In a chocolate enrober, a grid taps the wire belt from below so that surplus chocolate runs off the sweets. Design the hub on which the grid swings.
- It swings about a fixed 8 mm rod between two side plates 336 mm apart.
- Its bearings are two plastic bushes: bore 8 mm, body 10 mm across and 9 mm long, rim 15 mm across and 1 mm thick. Leave 0.3 mm between each rim and its side plate.
- Four 3 mm fingers are centred 39.2 and 112 mm to each side of the middle. A 3 mm arm stands 3.5 mm from one side plate. Their holes are cut to suit the hub.
- The belt's lowest points pass 9.1 mm above the rod's axis.
- The grid moves less than 1 degree, 20 times a second. It is lifted with up to 41 N, 142 mm from the axis.
- It gets chocolate and wash water, and no grease.
- 40 are needed a year.

The hub has to be hollow over its whole length and carry a bush at each end. I saw it from stainless 304 precision tube, 14 mm outside and 9 mm inside, which saves drilling a hole 333 mm deep.

The 9 mm bore clears the 8 mm rod by 0.5 mm all round, so only the bushes touch it. At 14 mm outside, the tube stays 2.1 mm below the belt's lowest points.

Each end is opened to 10 mm for 12 mm. The bush's body fills 9 mm of that, and the rest is run-out for the reamer. A 2 mm wall remains around the seat.

The arm is welded on 2.2 mm from one end, directly over a bush seat, and that heat pulls the thin wall out of round. So both seats are reamed in line after the grid is welded.

The length is 336 − 2 × (1 + 0.3) = 333.4 mm, which leaves the two rims and their play.

The model, in FreeCAD:

```python
"""Grid tube. The bushes' seats are reamed in line once the grid is welded."""

import FreeCAD as App
import Part
from FreeCAD import Vector

INNER_W = 336
ROLLER_BUSH_SEAT = 10
ROLLER_BUSH_L = 9
BUSH_RIM = 1
GRID_TUBE = (14, 9)

END_PLAY = 0.3
SHOULDER = BUSH_RIM + END_PLAY

half = INNER_W / 2 - SHOULDER
depth = ROLLER_BUSH_L + 3

outside, inside = (Part.makeCylinder(d / 2, 2 * half, Vector(0, 0, -half)) for d in GRID_TUBE)
tube = outside.cut(inside)
for z in (-half, half - depth):
    tube = tube.cut(Part.makeCylinder(ROLLER_BUSH_SEAT / 2, depth, Vector(0, 0, z)))

result = tube
Part.show(result)
```
